A guided cart for electronics lines needs an open tray for soldering pallets up to 370 x 460 mm and 60 kg in all. It lies on a rack of 20 mm square tubes, 364 x 434 mm over their outsides, and is held by M4 screws from above at (±100, ±207) and (±172, ±140) from the middle. It may be up to 480 x 620 mm outside, and its walls should stand at least 45 mm high, so that pallets can't slide off when the cart brakes. Quarter-round strips of 2 mm sheet, with a 20 mm outside radius, are welded into its corners afterwards. Flux drips on it and is wiped off with alcohol, and hands rest on the rim. The line takes 300 trays a year.

Flux and alcohol call for bare stainless 304, with no paint to wear through. At 300 a year a deep-drawing tool wouldn't pay, so the tray is a laser blank of 2 mm sheet with four walls bent up.

It measures 420 x 520 mm outside and 416 x 516 mm inside, which leaves at least 23 mm round a pallet for fingers. The walls are 56 mm high.

Each wall stops 20 mm short of the corner, where the strip takes over. The floor keeps a rounded corner of 18 mm radius, which is the strip's inside, so the strip stands against it. Relief slots 2.1 mm wide at the ends of the bends keep the sheet from tearing there.

Eight 4.5 mm holes take the screws. The straight rims are rounded to 0.5 mm in polishing, for the hands.

The model, in CadQuery:

```python
"""Tray. Its rim is rounded as the welded tray is polished."""

import cadquery as cq

CORNER = 20
RIM_R = 0.5
CLEAR = {3: 3.4, 4: 4.5, 5: 5.5, 6: 6.6}  # clearance holes
RACK_W = 364
RACK_L = 434
TUBE = 20
POST_X, POST_Y = (RACK_W - TUBE) / 2, (RACK_L - TUBE) / 2
CROSS_HOLES = 200
SIDE_HOLES = 280
RACK_SCREWS = [(sx * x, sy * y) for x, y in ((CROSS_HOLES / 2, POST_Y), (POST_X, SIDE_HOLES / 2)) for sx in (-1, 1) for sy in (-1, 1)]
TRAY_W, TRAY_L, TRAY_H, TRAY_T, TRAY_RELIEF = 420, 520, 56, 2, 2.1
UP = (True, True, False)


def channel(width, length, legs, t):
    """A U that stands on its back at z = 0 and runs along y; outside sizes."""
    outside = cq.Workplane("XY").box(width, length, legs, centered=UP).edges("|Y and <Z").fillet(2 * t)
    inside = (
        cq.Workplane("XY", origin=(0, 0, t))
        .box(width - 2 * t, length, legs - t, centered=UP)
        .edges("|Y and <Z")
        .fillet(t)
    )
    return outside.cut(inside)


dressed = True

x, y, reach = TRAY_W / 2 - CORNER, TRAY_L / 2 - CORNER, 3 * TRAY_T
corners = (
    cq.Workplane("XY")
    .rarray(2 * x, 2 * y, 2, 2)
    .circle(CORNER - TRAY_T)
    .extrude(TRAY_T)
    # reliefs at the ends of the bends
    .rarray(TRAY_W, 2 * y + TRAY_RELIEF, 2, 2)
    .slot2D(2 * reach + TRAY_RELIEF, TRAY_RELIEF)
    .cutBlind(TRAY_T)
    .rarray(2 * x + TRAY_RELIEF, TRAY_L, 2, 2)
    .slot2D(2 * reach + TRAY_RELIEF, TRAY_RELIEF, 90)
    .cutBlind(TRAY_T)
    .cut(cq.Workplane("XY").box(TRAY_W, 2 * y, TRAY_H))
    .cut(cq.Workplane("XY").box(2 * x, TRAY_L, TRAY_H))
)
screws = cq.Workplane("XY").pushPoints(RACK_SCREWS).circle(CLEAR[4] / 2).extrude(TRAY_T)

tray = (
    channel(TRAY_W, 2 * y, TRAY_H, TRAY_T)
    .union(channel(TRAY_L, 2 * x, TRAY_H, TRAY_T).rotate((0, 0, 0), (0, 0, 1), 90))
    .union(corners)
    .cut(screws)
)
if dressed:
    tray = tray.faces(">Z").edges().filter(lambda edge: edge.Length() > 2 * TRAY_T).fillet(RIM_R)

result = tray
```
